A push rod bends a robot finger through a crank, and this pin joins the two. 400 a year.

Take the middle of the rod as datum. The rod is 5 mm thick, made of bronze, and flattened to an eye 3.2 mm wide; bore it to suit the pin, but leave 1 mm of wall. On either side stands a steel crank plate, 1.2 mm thick, with a reamed 1.98 mm hole. The plates' inner faces must end up 3.2 mm from the middle, and nothing else sets that distance. The plates then slide into a fork whose cheeks are 4.5 mm from the middle, so nothing may stand out beyond the plates.

The rod pushes with up to 225 N while the eye rocks on the pin. A blocked finger can put 400 N on it at rest. Grease is scarce; the surroundings are dry.

The load sits in the middle and the plates carry the ends, so the pin bends: 200 N x 3.0 mm = 600 N mm. A plain 2 mm pin would see 600 / 0.785 = 760 MPa. With a 2.5 mm journal it is 600 / 1.53 = 390 MPa, and the eye still keeps 1.2 mm of wall.

The step from 2.5 to 2 mm also solves the spacing. Its shoulders are 6.4 mm apart, and the plates are pressed on until they stop there. The ends are 2.00 mm in 1.98 mm holes, with small lead-in chamfers. At 8.7 mm overall the pin ends 0.05 mm inside the plates' outer faces, clear of the fork.

The eye runs straight on the journal, at 225 / (2.5 x 3.2) = 28 MPa. Against bronze I want a hard, smooth surface, so the pin is turned from 420 stainless, hardened to 50 HRC, and ground on journal and ends.

CAD program (build123d, mm):

```python
"""Crank pin."""

import math
from build123d import *

PIN = 2
CRANK_SPAN = 6.4
CRANK_PIN_L = 8.7
CRANK_JOURNAL = 2.5


def belt(*circles):
    """The face inside a band wrapped anticlockwise round circles (x, y, r); r < 0 is an inside corner, 0 a sharp one."""
    spans = []
    for (x0, y0, r0), (x1, y1, r1) in zip(circles, circles[1:] + circles[:1]):
        out = math.atan2(y1 - y0, x1 - x0) - math.acos((r0 - r1) / math.hypot(x1 - x0, y1 - y0))
        way = Vector(math.cos(out), math.sin(out))
        spans.append((Vector(x0, y0) + way * r0, Vector(x1, y1) + way * r1))
    edges = []
    for (a, b), (c, _), circle in zip(spans, spans[1:] + spans[:1], circles[1:] + circles[:1]):
        edges.append(Edge.make_line(a, b))
        if circle[2]:
            edges.append(Edge.make_tangent_arc(b, (b - a).normalized(), c))
    return Face(Wire(edges))


def outline(*corners):
    """The face inside anticlockwise corners (x, y) or (x, y, radius)."""
    points, circles = [Vector(c[0], c[1]) for c in corners], []
    for k, corner in enumerate(corners):
        before, after = (points[k - 1] - points[k]).normalized(), (points[(k + 1) % len(points)] - points[k]).normalized()
        r = corner[2] if len(corner) > 2 else 0
        centre = points[k] + (before + after).normalized() * (r / math.sin(math.radians(before.get_angle(after)) / 2))
        circles.append((centre.X, centre.Y, math.copysign(r, after.cross(before).Z)))
    return belt(*circles)


def spin(profile, mode=Mode.ADD):
    """Revolves half a section, drawn in (radius, z), about z."""
    revolve(Plane.XZ * profile, Axis.Z, mode=mode)


def crank_pin_profile():
    r, journal, half, shoulder = PIN / 2, CRANK_JOURNAL / 2, CRANK_PIN_L / 2, CRANK_SPAN / 2
    end = [(journal, shoulder), (r, shoulder), (r, half - 0.25), (r - 0.1, half), (0, half)]
    return outline(*[(x, -z) for x, z in reversed(end)], *end)


with BuildPart() as pin:
    spin(crank_pin_profile())

result = pin.part
```
